This shaft turns a spray head, which stands in its own disinfectant mist. 200 a year.

Zero is the top face of the upper bearing; up is positive.
- Two ball bearings, 15 × 24 × 5, fill the ends of a housing 30 mm across: from 0 to -5 and from -58 to -63. Inner rings are 17.9 mm outside. The shaft must not lift out.
- The head's cradle lies on the shaft at +8, with four M3 screws from above on a 22 mm circle.
- Below, a servo drives by an 8 mm hexagon that stands up from its case at -79 to -69.5.

The head and its mount weigh 2.5 kg, about 100 mm off the axis; allow three times that at a kerb. The servo stalls at 12 N m.

Mist rules out plated steel with worn edges, so I choose stainless 303, which also turns and taps easily. Shaft and disc are one piece, turned from bar.

The stem is 15 mm, a light press in both bearings. A kerb gives 2.5 × 9.81 × 3 × 0.1 = 7.4 N m, which is 22 MPa of bending. At stall, 12 N m gives about 21 MPa of torsion at the circlip groove.

On top is a disc 30 mm across, with four M3 threads for the cradle. It covers the 24 mm bearing, so drips fall outside it. A step 17.4 mm wide and 1 mm high lets only the inner ring touch. A groove just under the lower bearing takes a circlip, which stops the shaft from lifting out.

The stem ends at -78, 1 mm above the servo's case. Its broached hexagon is 10 mm deep and overlaps the servo's by 8.5 mm. A round hole goes 3 mm deeper, for the broach's chips.

The model, in FreeCAD:

```python
"""Pan shaft."""

import math

import FreeCAD as App
import Part
from FreeCAD import Vector

PAN_SHAFT_D = 15
PAN_DISC = (30, 8)
DISC_PCD = 22
PAN_SHAFT_L, PAN_CLIP = 78, 63  # below the disc


def polar(radius, angle, z):
    return Vector(radius * math.cos(math.radians(angle)), radius * math.sin(math.radians(angle)), z)


def ring(diameter, count, z, start=45):
    return [polar(diameter / 2, start + 360 * k / count, z) for k in range(count)]


def hexagon(across, z):
    corners = ring(across / math.cos(math.radians(30)), 6, z, start=0)
    return Part.Face(Part.makePolygon(corners + corners[:1]))


EDGE = 0.5


def hollow(outside, bore, start, end):
    tube = Part.makeCylinder(outside / 2, end - start, Vector(0, 0, start))
    return tube.cut(Part.makeCylinder(bore / 2, end - start, Vector(0, 0, start)))


SERVO_SHAFT = (8, 9.5)  # a hexagon: across its flats, length
PAN_GROOVE, PAN_SHOULDER = (14.3, 1.1), (17.4, 1)  # DIN 471, 15 x 1
PAN_SOCKET, PAN_PILOT = 10, 13  # depth of the hexagon, and of the hole that takes its chips
PAN_STEM, PAN_SOCKET_D = PAN_SHAFT_D / 2 + 0.005, SERVO_SHAFT[0] + 0.1


def make_pan_shaft():
    bottom = Vector(0, 0, -PAN_SHAFT_L)
    floor = PAN_PILOT - PAN_SHAFT_L

    shaft = Part.makeCone(PAN_STEM - EDGE, PAN_STEM, EDGE, bottom).multiFuse([
        Part.makeCylinder(PAN_STEM, PAN_SHAFT_L - EDGE, Vector(0, 0, EDGE - PAN_SHAFT_L)),
        Part.makeCylinder(PAN_SHOULDER[0] / 2, PAN_SHOULDER[1]),
        Part.makeCylinder(PAN_DISC[0] / 2, PAN_DISC[1] - PAN_SHOULDER[1], Vector(0, 0, PAN_SHOULDER[1])),
    ]).removeSplitter()

    pilot = Part.makeCylinder(PAN_SOCKET_D / 2, PAN_PILOT, bottom)
    tip = Part.makeCone(PAN_SOCKET_D / 2, 0, 0.3 * PAN_SOCKET_D, Vector(0, 0, floor))
    shaft = shaft.cut(pilot.fuse(tip))

    shaft = shaft.cut(hollow(PAN_DISC[0], PAN_GROOVE[0], -PAN_CLIP - PAN_GROOVE[1], -PAN_CLIP))
    for centre in ring(DISC_PCD, 4, PAN_SHOULDER[1]):
        shaft = shaft.cut(Part.makeCylinder(3 / 2, PAN_DISC[1], centre))  # M3
    socket = hexagon(SERVO_SHAFT[0], -PAN_SHAFT_L).extrude(Vector(0, 0, PAN_SOCKET))
    shaft = shaft.cut(socket)  # 135 MPa on its flats at the servo's stall
    return shaft.removeSplitter()


result = make_pan_shaft()
Part.show(result)
```
